A small diaphragm pump on a spraying drone has a plastic base and stands on a 2 mm aluminium tray. Bare plastic on sheet metal would rattle and chafe, so a soft layer goes between.

- Pump base: 76 x 52 mm with rounded corners.
- Four M3 screws come up through the tray, at ±28 and ±19 mm from the pump's centre. They are 10 mm long and need at least 5 mm of thread in the base.
- A second pump stands alongside, 56 mm from centre to centre across the 52 mm side.
- Pump mass: 0.39 kg.
- Spray liquid and wash water will reach it.
- 600 a year, cheap to replace.

The screws limit the thickness. Of their 10 mm the tray takes 2, so a 2 mm pad still leaves 6 mm in the pump. I use EPDM sheet, which stands water and stays soft.

The pad is 70 x 52 mm. That supports the base nearly to its ends and leaves 4 mm to the pad of the second pump. A 38 x 24 mm opening in the middle takes away a quarter of the rubber, so what remains lies near the screws and gives more easily. Between each screw hole and the nearest edge at least 5 mm of rubber is left, so it doesn't tear when the screws are tightened.

A flat outline with four 3.4 mm holes is laser-cut from sheet, and no die has to be paid for. The screws bridge the pad, so it stops chafing but isolates vibration only in part.

The model, in build123d:

```python
"""Pump pad."""

import math
from collections import namedtuple
from build123d import *

Z = Vector(0, 0, 1)
CORNERS = [(1, -1), (1, 1), (-1, 1), (-1, -1)]  # front right, rear right, rear left, front left
PITCH = {3: 0.5, 4: 0.7, 5: 0.8, 6: 1.0, 12: 1.5, 18: 1.5, 20: 1.5}  # fine from M12 on
Bore = namedtuple("Bore", "at along d depth tap", defaults=(0,))  # tap: length of thread, d being its major size
PUMP_SCREW = (28, 19)


def outline(points, plane=Plane.XY):
    """A closed outline through (x, y) or (x, y, corner radius)."""
    corners = []
    for before, here, after in zip(points[-1:] + points, points, points[1:] + points[:1]):
        p, radius = Vector(*here[:2]), here[2] if len(here) > 2 else 0
        a, b = (Vector(*before[:2]) - p).normalized(), (Vector(*after[:2]) - p).normalized()
        half = math.acos(max(-1, min(1, a.dot(b)))) / 2
        reach, rise = radius / math.tan(half), radius / math.sin(half) - radius
        corners.append([p + a * reach, p + (a + b).normalized() * rise, p + b * reach] if radius else [p])
    with BuildSketch(plane) as sketch:
        with BuildLine():
            for corner, following in zip(corners, corners[1:] + corners[:1]):
                if len(corner) == 3:
                    ThreePointArc(*corner)
                if (following[0] - corner[-1]).length > 1e-6:
                    Line(corner[-1], following[0])
        make_face()
    return sketch.sketch


def rectangle(x0, x1, y0, y1, radius=0):
    return [(x0, y0, radius), (x1, y0, radius), (x1, y1, radius), (x0, y1, radius)]


def level(z):
    return Plane.XY.offset(z)


def block(x0, x1, y0, y1, z0, z1, radius=0, mode=Mode.ADD, taper=0):
    extrude(outline(rectangle(x0, x1, y0, y1, radius), level(z0)), z1 - z0, mode=mode, taper=taper)


def turned(profile, mode=Mode.ADD, plane=Plane.XY):
    """Revolves (radius, height) points about the plane's normal."""
    side = Plane(plane.origin, x_dir=plane.x_dir, z_dir=-plane.y_dir)
    revolve(outline(profile, side), Axis(plane.origin, plane.z_dir), mode=mode)


def rod(at, along, d, length, mode=Mode.ADD):
    with Locations(Plane(at, z_dir=along)):
        Cylinder(d / 2, length, align=(Align.CENTER, Align.CENTER, Align.MIN), mode=mode)


def drilled(bores):
    for bore in bores:
        core = (bore.d - PITCH[bore.d]) / 2 if bore.tap else bore.d / 2
        if 0 < bore.tap < bore.depth:
            profile = [(0, 0), (bore.d / 2, 0), (bore.d / 2, bore.tap), (core, bore.tap), (core, bore.depth), (0, bore.depth + 0.6 * core)]
            turned(profile, Mode.SUBTRACT, Plane(bore.at, z_dir=bore.along))
        else:
            rod(bore.at, bore.along, bore.d, bore.depth, Mode.SUBTRACT)


with BuildPart() as part:
    block(-35, 35, -26, 26, -2, 0, 6)
    block(-19, 19, -12, 12, -2, 0, 6, Mode.SUBTRACT)
    drilled(Bore((sx * PUMP_SCREW[0], sy * PUMP_SCREW[1], 0), -Z, 3.4, 2) for sx, sy in CORNERS)

result = part.part
```
